Please design the fixed bearing housing on which a drilling boom swings sideways, ±40° and slowly. Datum: its lower end, z = 0, axis upright.

- Two horizontal plates hold it, at z = 20 to 40 and 305 to 325. Their holes are 110.4.
- A 50 mm pin runs in two flanged bronze bushes, one from each end. Each is 60 outside, presses in 45 deep, and has a flange 76 across and 4.75 thick.
- The moving fork's inner faces are 374 apart. On each side, allow the flange, a 2 mm shim and 0.25 of play.
- The boom's moment loads the bushes sideways in opposite directions, with 70 kN each. Its weight adds 8 kN downward.

The plates are welded, which will pull the bores out of line. Yearly need: 40.

The fork sets the length: 374 - 2 x (4.75 + 2 + 0.25) = 360 mm. The plates set the outside at 110 mm, and the bushes the finished bore at 60 mm. That leaves a 25 mm wall and end faces wide enough for the 76 mm flanges.

Each bush's middle lies 22.5 mm from its end, close to a plate. The longer lever is 22.5 mm, so bending is 70 kN x 0.0225 m = 1.6 kNm, or about 13 MPa. Strength is no issue, so weldable S355 will do.

I turn it from hollow bar. The bore is one straight 58 mm hole from end to end, so after welding one boring bar can pass through both seats and cut them in line. A reamer or a hone would only follow the pulled bore. Turned to its finished 60 mm, the bore would leave the bar nothing to cut. At 58 mm it leaves 1 mm all round, and is bored to 60 H7 after welding; that size goes on the weldment's drawing. All four edges have lead-ins, for the bushes and for entry into the plates. The outer two are 1 mm. The bore's two are 2 mm: at 1 mm they would open to just 60 mm, and the boring bar would take them away. Of 2 mm it leaves the 1 mm that the bushes need.

CAD program (build123d, mm):

```python
"""King hub as turned for welding, drawn about the middle of its length: the brief's datum, its lower end, lies at z = -180 here."""

import math
from build123d import *

EDGE = 1
KING_Z = (720, 1080)
PIVOT_SEAT = 60  # H7, bored after welding
BORING_SPARE = 1  # metal left for that, all round the bore
KING_HUB_D = 110


def outline(corners):
    """A face through corners (x, y) or (x, y, radius)."""
    points, arcs, ends = [Vector(c[0], c[1]) for c in corners], [], []
    for k, (corner, p) in enumerate(zip(corners, points)):
        r = corner[2] if len(corner) > 2 else 0
        back, on = (points[k - 1] - p).normalized(), (points[(k + 1) % len(points)] - p).normalized()
        half = math.radians(back.get_angle(on)) / 2
        reach = r / math.tan(half) if r else 0
        ends.append((p + back * reach, p + on * reach))
        if r:
            arcs.append(Edge.make_three_point_arc(ends[-1][0], p + (back + on).normalized() * (r / math.sin(half) - r), ends[-1][1]))
    lines = [Edge.make_line(a[1], b[0]) for a, b in zip(ends, ends[1:] + ends[:1]) if (a[1] - b[0]).length > 1e-6]
    face = Face(Wire(arcs + lines))
    return face if face.normal_at().Z > 0 else -face


def turn(profile, mode=Mode.ADD):
    """Revolves corners (radius, z) about z."""
    revolve(Plane.XZ * outline(profile), Axis.Z, mode=mode)


def sleeve(outside, bore, length, lead=EDGE, spare=0):
    """The corners of a bush or hub about z = 0, with a lead-in at all four edges. The bore's still have their size when the spare metal is bored out."""
    r, s, z = outside / 2, bore / 2, length / 2
    return [(s + lead, -z), (r - lead, -z), (r, lead - z), (r, z - lead), (r - lead, z), (s + lead, z), (s - spare, z - lead - spare), (s - spare, lead + spare - z)]


with BuildPart() as hub:
    turn(sleeve(KING_HUB_D, PIVOT_SEAT, KING_Z[1] - KING_Z[0], spare=BORING_SPARE))

result = hub.part
```
